- This upright panel carries the outer ends of two suspension pivot pins on one side of a rover. It stands between a bottom plate and a deck 125 mm apart.
- Datum: middle of its lower edge, on its inner face.
- Pivot pins: at ±34 mm, 51.7 mm up, entering from outside. Shank 11.96 mm, necked to 11.4 mm under the head and full from 4 mm below the head's outer face; 90° countersunk head, 16 mm across with a 0.2 mm rim, to lie flush.
- A 9.53 mm thick web meets the inner face on the centre line, with two tabs 27 mm high centred 26.5 and 98.5 mm up, reaching 9.53 mm outward.
- M5 × 16 screws come through both 4.76 mm plates at ±34 mm. Two 4 mm dowels stand 11.2 mm out of the bottom plate at ±50 mm. Screws and dowels lie 4.77 mm out from the inner face.
- Load: up to 2.6 kN across each pin.
- Room: ±85 mm along, 11.5 mm outward.
- 80 a year, indoors.

The pivots must line up with a second panel, so this is a milled part: 6061 plate, 9.53 mm thick, 118 × 125 mm. The thickness matches the web's tabs and leaves room for M5 threads in the edges.

Each pivot bore is 12 mm with a 90° countersink to 16.4 mm. The pin's full shank bears on about 5.5 mm of the bore, so 2.6 kN gives 2,600 / (12 × 5.5) = 39 MPa, well inside what 6061 carries.

The two web slots are 0.4 mm larger than the tabs each way. Their corners run out into 3 mm round reliefs, because a cutter cannot leave the square corner that the tab needs.

The edges are tapped M5, 14 mm deep. At each screw a 4 mm cross hole, 8 mm in from the edge, shows whether the screw has reached that far. The dowel holes are 4.02 mm and 13 mm deep, free on the dowels so that the panel goes on by hand. Four 2.5 mm holes lie close to the upper and lower edges.

The part in build123d (millimetres):

```python
"""Outer panel."""

from build123d import *

PLATE = 4.76
SLAB = 9.53
PITCH = {2.5: 0.45, 3: 0.5, 4: 0.7, 5: 0.8, 6: 1}
CLEARANCE, POST_L = 53, 125
FLOOR_Z = CLEARANCE + PLATE
MID_Z = FLOOR_Z + POST_L / 2
BOX_THREAD = 14
OUTER_L = 118
TAB_L, TAB_Z, TAB_PLAY, DOGBONE = 27, 36, 0.4, 3
PANEL_DOWEL_X, PANEL_DOWEL_HOLE = 50, 13  # two dowels, placed from the face that meets the web, set each panel on the bottom plate, so that the pivot bores line up
PEEP_D, PEEP_IN = 4, 8
PINHOLE_D, PINHOLE_X, PINHOLE_IN = 2.5, 39.5, 3.5
WHEEL_D = 203
AXLE_Z = WHEEL_D / 2
DOWEL_D = 4
DOWEL_FREE = DOWEL_D + 0.02
PIVOT_X, PIVOT_RISE = 34, 8
PIVOT_Z = AXLE_Z + PIVOT_RISE
BUSH = (12, 16, 20, 20, 2)  # the suspension arm's bush on the same pin: bore, outside, length, flange, its thickness; the panel's pivot bores take the first
PIN_HEAD_D = 16
PIN_LAND = 0.2
PIN_SINK_D = PIN_HEAD_D + 2 * PIN_LAND
SIDES = (-1, 1)
CORNERS = [(i, j) for j in SIDES for i in SIDES]
TAB_SLOTS = [(0, s * TAB_Z) for s in SIDES]
DOGBONES = [(i * (SLAB + TAB_PLAY) / 2, z + j * (TAB_L + TAB_PLAY) / 2) for _, z in TAB_SLOTS for i, j in CORNERS]
PIVOT_HOLES = [(i * PIVOT_X, PIVOT_Z - MID_Z) for i in SIDES]
PEEP_HOLES = [(i * PIVOT_X, j * (POST_L / 2 - PEEP_IN)) for i, j in CORNERS]
PINHOLES = [(i * PINHOLE_X, j * (POST_L / 2 - PINHOLE_IN)) for i, j in CORNERS]


def turned(points):
    """A solid of revolution about z, through (diameter, z) points."""
    with BuildPart() as part:
        with BuildSketch(Plane.XZ):
            Polygon(*[(d / 2, z) for d, z in points], align=None)
        revolve(axis=Axis.Z)
    return part.part


def core_of(d):
    """Tap drill of a metric coarse thread."""
    return round(d - PITCH[d], 2)


def drilled_depth(d, thread):
    return round(thread + 3 * PITCH[d], 1)


def tapped(d, thread):
    """A blind tapped hole down from z = 0, with its run-out and drill point."""
    core, depth = core_of(d), drilled_depth(d, thread)
    return turned([(0, 0), (0, -depth - 0.3 * core), (core, -depth), (core, -thread), (d, -thread), (d, 0)])


def blind(d, depth):
    """A blind drilled hole down from z = 0."""
    return turned([(0, 0), (0, -depth - 0.3 * d), (d, -depth), (d, 0)])


def holes(points, d):
    """A sketch of round holes."""
    with BuildSketch() as sketch:
        with Locations(*points):
            Circle(d / 2)
    return sketch.sketch


def edge_holes(xs):
    """Where screws enter the top and bottom edges of a panel: (x, side)."""
    return [(i * x, j) for x in xs for i, j in CORNERS]


def panel(length, screw_xs, pivot_d):
    """A side panel about its middle, z outward: two slots for the web, two pivots, tapped edges, two dowel holes below."""
    with BuildPart() as part:
        with BuildSketch():
            Rectangle(length, POST_L)
            with Locations(*TAB_SLOTS):
                Rectangle(SLAB + TAB_PLAY, TAB_L + TAB_PLAY, mode=Mode.SUBTRACT)
            add(holes(DOGBONES, DOGBONE), mode=Mode.SUBTRACT)
            add(holes(PIVOT_HOLES, pivot_d), mode=Mode.SUBTRACT)
        extrude(amount=SLAB / 2, both=True)
        with Locations(*[Pos(x, j * POST_L / 2) * Rot(-90 * j, 0, 0) for x, j in edge_holes(screw_xs)]):
            add(tapped(5, BOX_THREAD), mode=Mode.SUBTRACT)
        with Locations(*[Pos(i * PANEL_DOWEL_X, -POST_L / 2) * Rot(90, 0, 0) for i in SIDES]):
            add(blind(DOWEL_FREE, PANEL_DOWEL_HOLE), mode=Mode.SUBTRACT)
    return part.part


with BuildPart() as outer:
    add(panel(OUTER_L, [PIVOT_X], BUSH[0]))
    with Locations(*[(x, y, SLAB / 2) for x, y in PIVOT_HOLES]):
        CounterSinkHole(BUSH[0] / 2, PIN_SINK_D / 2, counter_sink_angle=90)
    with Locations(*PEEP_HOLES):
        Hole(PEEP_D / 2)
    with Locations(*PINHOLES):
        Hole(PINHOLE_D / 2)

result = outer.part
```
